Between knee and ankle, a walking frame needs a light, straight member for each lower leg. Datum: the ankle fitting's shoulder, on the leg's axis.

- Lower fitting: spigot 22.47 mm, 38 long, with a crosswise 6 mm spring pin at 16 mm.
- Upper fitting: shoulder at 310 mm; the same spigot, pointing down, with a 1.5 mm radius at its root. An M6 bolt crosses it at 294 mm, parallel to the lower pin. Bolt head and nut, up to 11.5 mm across, need flat seats.
- The upper joint is also bonded.
- Bending: up to 204 N m fore and aft when the wearer rises from a chair, and about 110 N m sideways on one leg.
- No wires pass through.
- Four a year, used indoors.

Drawn 7075-T6 tube, 28.575 mm outside and 22.225 inside, is already close to the spigots' size. Both ends are bored to 22.5 mm, 40 deep, which leaves 2 mm beyond each spigot and a wall of 3 mm.

The bored section has a modulus of 1,410 mm³. Rising from a chair gives 204,000 / 1,410 = 145 MPa, under a third of yield. Standing on one leg bends the tube sideways, which puts the bolt's hole and flats where the stress is highest. The modulus there is only 1,000 mm³, which would give 110,000 / 1,000 = 110 MPa if the tube were alone. The bonded, hollow spigot takes at least a third of the moment (6,700 mm⁴ beside the tube's 13,000), which leaves 73 MPa, and up to three times that, 220 MPa, at the hole's edge. This load comes with every step, so fatigue counts there and not yield: the stress swings by 110 MPa about a mean of 110. With a fatigue strength of 159 MPa and a tensile strength of 572, 110 / 159 + 110 / 572 = 0.88, which is below 1.

The upper mouth has a 1.5 mm chamfer, so that the tube seats on the shoulder and not on the radius at the spigot's root. Bolt head and nut would rock on a round tube, so 14 mm spot faces give them flats 26 mm apart. The wall there is 1.75 mm, with the spigot behind it. The spring pin needs no flats, only a plain 6 mm hole.

CAD program (CadQuery, mm):

```python
"""Shank tube."""

import cadquery as cq

ANKLE_Z = 48
KNEE_Z = 500
LEAD = 0.5  # lead-in chamfer
CROSS_HOLE = 6.1
SHANK_D, SHANK_BORE = 28.575, 22.225
SPIGOT_D = 22.5
SPIGOT_L = 38
SPIGOT_PIN_AT = 16
SPRING_PIN_D = 6
SPIGOT_ROOM = SPIGOT_L + 2
FITTING_TO = 112
FITTING_ROOT = 1.5  # radius at the upper spigot's root, and the chamfer that clears it
SPOT_FACE_D, SPOT_FLATS = 14, 26  # flat seats for the tube's bolt and nut
ANKLE_COLLAR_TOP = 30
SHANK_L = KNEE_Z - FITTING_TO - ANKLE_Z - ANKLE_COLLAR_TOP


def cross_hole(z, d):
    return cq.Workplane("YZ", origin=(0, 0, z)).circle(d / 2).extrude(SHANK_D, both=True)


tube = (
    cq.Workplane("XY")
    .circle(SHANK_D / 2)
    .circle(SHANK_BORE / 2)
    .extrude(SHANK_L)
    .faces("<Z")
    .workplane()
    .hole(SPIGOT_D, SPIGOT_ROOM)
    .faces(">Z")
    .workplane()
    .hole(SPIGOT_D, SPIGOT_ROOM)
)
mouth = cq.selectors.RadiusNthSelector(0)
tube = tube.faces("<Z").edges(mouth).chamfer(LEAD)
tube = tube.faces(">Z").edges(mouth).chamfer(FITTING_ROOT)

tube = tube.cut(cross_hole(SPIGOT_PIN_AT, SPRING_PIN_D))
tube = tube.cut(cross_hole(SHANK_L - SPIGOT_PIN_AT, CROSS_HOLE))

spot_face = (
    cq.Workplane("YZ", origin=(SPOT_FLATS / 2, 0, SHANK_L - SPIGOT_PIN_AT))
    .circle(SPOT_FACE_D / 2)
    .extrude(SHANK_D / 2)
)
tube = tube.cut(spot_face).cut(spot_face.mirror("YZ"))

result = tube
```
